This part closes the tail of an underwater vehicle that dives to 305 m, seals its propeller shaft and carries four steering fins; 60 are needed a year. With x forward from the crossing of the fin axes, four 8 mm fin shafts leave radially at 90°, each with an 8 × 2 mm O-ring and a 13 × 4 mm bush seated 51.5 mm out, and the yokes inside must stop at 27°, when their arms reach x = −17.4; on the axis a 10 mm shaft needs 24 × 7 and 19 × 7 mm lip seals with oil between them, a 2 mm backing ring and a 13 × 10 mm flanged bush. A tail cone of 120 mm bore butts at x = 39 with two 3.53 mm O-rings and a 3 mm clocking pin 64.2 mm below the axis, a servo plate stands at x = 65, and a flooded end cone butts at x = −23, with room for 88 mm diameter back to x = −33 and 34 mm on to x = −109, all under a 970 mm arc, 137 mm across in front and 103 mm behind.

Shaft seals, fin bores and hull joint must stay true to each other, so they share one piece: 6061-T6, turned, then cross-bored and drilled. At the fin axes the wall runs from 47 to 58.4 mm radius. Those 11 mm hold a land, an O-ring groove of 11.2 mm diameter, which squeezes the cord by 19 per cent, and the bush seat.

A turned shoulder at x = −17.4 is the stop for both yokes, so no separate stops are needed. The forward spigot has two O-ring grooves and a third for a contact ring that bonds the sections electrically. The spigot is hard-anodised, which adds 0.02 mm to each face as drawn, but the contact ring's groove must stay bare. Its end face takes four M5 threads at 52.5 mm radius for the servo plate.

Aft, a 34 mm snout holds the lip seals in stepped pockets, entered from behind in order of size. Two M4 holes, top and bottom, fill and bleed the oil. Two M3 threads at the sides hold the end cone.

CAD program (FreeCAD, mm):

```python
"""Fin housing. The X_ values count forward from the propeller's aft end; the solid's origin is where the fin axes cross, at X_FIN."""

import math

import FreeCAD as App
import Part
from FreeCAD import Vector

HULL_R = 95
X_HOUSING = 133
X_FIN = 156
X_TAIL = 195
X_NAV = 420
OGIVE_R = 970  # one arc from the navigation hull to the propeller
LEAD = 0.5  # lead-in chamfer of bores and pilots
PITCH = {3: 0.5, 4: 0.7, 5: 0.8, 6: 1, 8: 1.25}
SPIGOT_L = 26
SPIGOT_PLAY = 0.08
SPIGOT_LEAD = (1.5, 0.6)
GLAND_W = 4.8
GLAND_DEPTH = 2.95
GLANDS = (11, 17.6)
CONTACT_W = 2
CONTACT_DEPTH = 1.3
CONTACT_AT = 22.8
TAIL_SEAL_R = 60
KEY_D = 3
KEY_DEPTH = 3.5
TAIL_DOWEL_R = 64.2
CONE_SCREW_X = 53
TAIL_SPARE_X, TAIL_SPARE_ROLL = 180, 40  # blind hole in the fin housing
SNOUT_X = 47
SNOUT_R = 17
PILOT_X = 123
PILOT_R = 44
LIP_SEALS, LIP_SEAL_W = ((58, 24), (76, 19)), 7  # station, outside diameter; a steel ring backs the outer one, the tail bush's flange the inner one
SNOUT_MOUTH_D, BACK_UP_T = 25, 2  # the outer seal passes clear of the cone screws' holes
OIL_D, OIL_X, OIL_ROLLS, OIL_SEAT_R, OIL_SEAT_D = 21, 71, (0, 180), 16.2, 9  # the oil between the seals is filled and bled through two screws
TAIL_BUSH, TAIL_BUSH_FLANGE = (13, 10), (16, 1.5)  # ISO 2795; the shaft is free to slide in it
X_BACK_UP, X_TAIL_BUSH = [x + LIP_SEAL_W for x, d in LIP_SEALS]
WELL_X, WELL_R, ROOM_R, HOUSING_BAY, HOUSING_BAY_R = 130, 32, 47, (166, 202), 56
BUSH_D = 13
BUSH_Z = 51.5
FIN_GLAND_D = 11.2
FIN_GLAND_W = 2.6
FIN_LAND_D = 8.3
YOKE_BACK = 7
CRANK_R = 20
EYE_R = 4.5
ARM_L, FIN_STOP = CRANK_R + EYE_R, 27  # at this angle either arm of a yoke lands on the housing's shoulder
ROOM_X = round(X_FIN - YOKE_BACK * math.cos(math.radians(FIN_STOP)) - ARM_L * math.sin(math.radians(FIN_STOP)), 1)
POST_R = 52.5
X_SERVO_PLATE = X_TAIL + SPIGOT_L

AFT = Vector(-1, 0, 0)


def polar(r, roll):
    """y and z at an angle from the top toward starboard."""
    return -r * math.sin(math.radians(roll)), r * math.cos(math.radians(roll))


def circle_of(r, first, count=4):
    return [polar(r, first + 360 * k / count) for k in range(count)]


def tail_r(x):
    return HULL_R - OGIVE_R + math.sqrt(OGIVE_R**2 - (X_NAV - x) ** 2)


def drilled(at, along, d, depth, kind="plain", pointed=False):
    """A hole: plain, reamed, tapped (through) or blind (tapped to its depth, drilled two pitches further)."""
    run_in = min(d / 2, 2)
    tools = [Part.makeCylinder(d / 2, depth + run_in, at - along * run_in, along)]
    if kind == "blind":
        tools.append(Part.makeCylinder((d - PITCH[d]) / 2, depth + 2 * PITCH[d], at, along))
    if pointed:
        tools.append(Part.makeCone(d / 2, 0, 0.3 * d, at + along * depth, along))
    return tools


def radial(x, roll, d, depth, r, kind="plain", pointed=False):
    return drilled(Vector(x, *polar(r, roll)), Vector(0, *polar(-1, roll)), d, depth, kind, pointed)


def section(*outline):
    """Half section of a turned piece, from (x, r) corners, or (x, r, size) for a chamfered corner. The ogive joins the last corner to the first."""
    points = []
    for before, here, after in zip(outline[-1:] + outline[:-1], outline, outline[1:] + outline[:1]):
        corner = Vector(here[0], here[1], 0)
        if len(here) == 3:
            for to in (before, after):
                way = (Vector(to[0], to[1], 0) - corner).normalize()
                points.append(corner + way * here[2])
        else:
            points.append(corner)
    x = (points[-1].x + points[0].x) / 2
    ogive = Part.Arc(points[-1], Vector(x, tail_r(x), 0), points[0]).toShape()
    return Part.Face(Part.Wire(Part.makePolygon(points).Edges + [ogive]))


def spigot(x, bore_r):
    """A spigot from its shoulder to its tip."""
    r, grooves = bore_r - SPIGOT_PLAY, [*[(g, GLAND_W, GLAND_DEPTH) for g in GLANDS], (CONTACT_AT, CONTACT_W, CONTACT_DEPTH)]
    cuts = [p for g, width, depth in grooves for p in ((g - width / 2, r), (g - width / 2, bore_r - depth), (g + width / 2, bore_r - depth), (g + width / 2, r))]
    return [(x + u, v) for u, v in [(0, r), *cuts, (SPIGOT_L - SPIGOT_LEAD[0], r), (SPIGOT_L, r - SPIGOT_LEAD[1])]]


def bay(x0, x1, r0, r1, r):
    """The thin wall between two ring frames or lands."""
    return [(x0, r0), (x0, r), (x1, r), (x1, r1)]


HOUSING_KEY = drilled(Vector(X_TAIL, 0, -TAIL_DOWEL_R), AFT, KEY_D, KEY_DEPTH + 0.6, "reamed", pointed=True)  # holds an axial clocking pin
FIN_ROLLS = (0, 90, 180, 270)
POST_HOLES = [drilled(Vector(X_SERVO_PLATE, *p), AFT, 5, 11, "blind") for p in circle_of(POST_R, 0)]
SNOUT_HOLES = [radial(CONE_SCREW_X, roll, 3, SNOUT_R - SNOUT_MOUTH_D / 2 + 0.5, SNOUT_R, "tapped") for roll in (90, 270)]
OIL_HOLES = [radial(OIL_X, roll, 4, OIL_SEAT_R - OIL_D / 2 + 0.5, OIL_SEAT_R, "tapped") for roll in OIL_ROLLS]
TAIL_SPARE_HOLE = radial(TAIL_SPARE_X, TAIL_SPARE_ROLL, 4, 3.5, tail_r(TAIL_SPARE_X + 2), pointed=True)

(outer_x, outer_d), (inner_x, inner_d) = LIP_SEALS
bush_r, flange_r, flange_end, ledge = TAIL_BUSH[0] / 2, TAIL_BUSH_FLANGE[0] / 2 + 0.1, X_TAIL_BUSH + TAIL_BUSH_FLANGE[1], X_BACK_UP + BACK_UP_T
profile = section(
    (X_TAIL, tail_r(X_TAIL)), *spigot(X_TAIL, TAIL_SEAL_R), (X_SERVO_PLATE, ROOM_R, LEAD), *bay(*HOUSING_BAY[::-1], ROOM_R, ROOM_R, HOUSING_BAY_R),
    (ROOM_X, ROOM_R), (ROOM_X, WELL_R), (WELL_X, WELL_R), (WELL_X, bush_r), (flange_end, bush_r, 0.3), (flange_end, flange_r), (X_TAIL_BUSH, flange_r),
    (X_TAIL_BUSH, inner_d / 2), (inner_x, inner_d / 2), (inner_x - 2, OIL_D / 2), (ledge, OIL_D / 2), (ledge, outer_d / 2),
    (outer_x - 1, outer_d / 2), (outer_x - 2.5, SNOUT_MOUTH_D / 2), (SNOUT_X, SNOUT_MOUTH_D / 2, LEAD),
    (SNOUT_X, SNOUT_R, LEAD), (PILOT_X, SNOUT_R), (PILOT_X, PILOT_R, LEAD), (X_HOUSING, PILOT_R), (X_HOUSING, tail_r(X_HOUSING)))
housing = profile.revolve(Vector(0, 0, 0), Vector(1, 0, 0), 360)

tools = []
for roll in FIN_ROLLS:
    out = Vector(0, *polar(1, roll))
    for d, r in ((BUSH_D, BUSH_Z), (FIN_GLAND_D, BUSH_Z - FIN_GLAND_W), (FIN_LAND_D, WELL_R)):
        tools.append(Part.makeCylinder(d / 2, HULL_R, Vector(X_FIN, 0, 0) + out * r, out))
for roll in OIL_ROLLS:
    tools.append(Part.makeCylinder(OIL_SEAT_D / 2, SNOUT_R, Vector(OIL_X, *polar(OIL_SEAT_R, roll)), Vector(0, *polar(1, roll))))
for hole in [*POST_HOLES, *SNOUT_HOLES, *OIL_HOLES, TAIL_SPARE_HOLE, HOUSING_KEY]:
    tools += hole
for tool in tools:
    housing = housing.cut(tool)

result = housing.translated(Vector(-X_FIN, 0, 0))
Part.show(result)
```
